A toy's plastic flywheel needs weight near its rim. Four identical pieces are stacked in it, in 4 mm of height.

- Inertia of the stack: at least 45 kg mm². Mass: at most 46 g.
- The tray has twelve soft ribs whose crests lie on a 75.2 mm circle. They should be squeezed by about 0.1 mm each to centre the stack.
- Four pegs, 2.4 mm across, stand on a radius of 34.6 mm, equally spaced. They pass through the stack and are formed into 3.6 mm heads on top.
- Inside a radius of 28.5 mm the tray's floor and ribs are in the way.
- It spins at 5,600 rpm and is not balanced afterwards.
- Closed in, indoors, but the toy may be stored damp.
- 1,200,000 pieces a year.

Weight far out gives the most inertia per gram, so each piece is a flat ring. The outside is 75.4 mm, 0.1 mm a side over the ribs' crests. The bore is 63 mm. Going in to the floor's limit would add about 18 g at a poor radius and break the mass limit.

In 1 mm steel, four rings weigh 42 g and give 42 g × (37.7² + 31.5²)/2 mm² = 51 kg mm².

DC01 sheet is dense enough and stamps cleanly. A compound die cuts rim, bore and holes in one stroke, so they are concentric without a later correction. The rings are tumbled to take off burrs and zinc plated against damp.

The four holes are 2.6 mm, loose on the pegs, because the ribs do the centring. They lie midway across the ring, with 1.8 mm of steel on either side.

The part in CadQuery (millimetres):

```python
"""Ballast ring."""

import cadquery as cq

BALLAST_D = 75.4
BALLAST_BORE = 63
BALLAST_T = 1
BALLAST_PEG_R = 34.6
BALLAST_HOLE = 2.6
BALLAST_PEGS = 4


def ballast_pegs(wp):
    return wp.polarArray(BALLAST_PEG_R, 45, 360, BALLAST_PEGS)


ring = (
    cq.Workplane("XY")
    .circle(BALLAST_D / 2)
    .circle(BALLAST_BORE / 2)
    .extrude(BALLAST_T)
)
holes = ballast_pegs(cq.Workplane("XY")).circle(BALLAST_HOLE / 2).extrude(BALLAST_T)

result = ring.cut(holes)
```
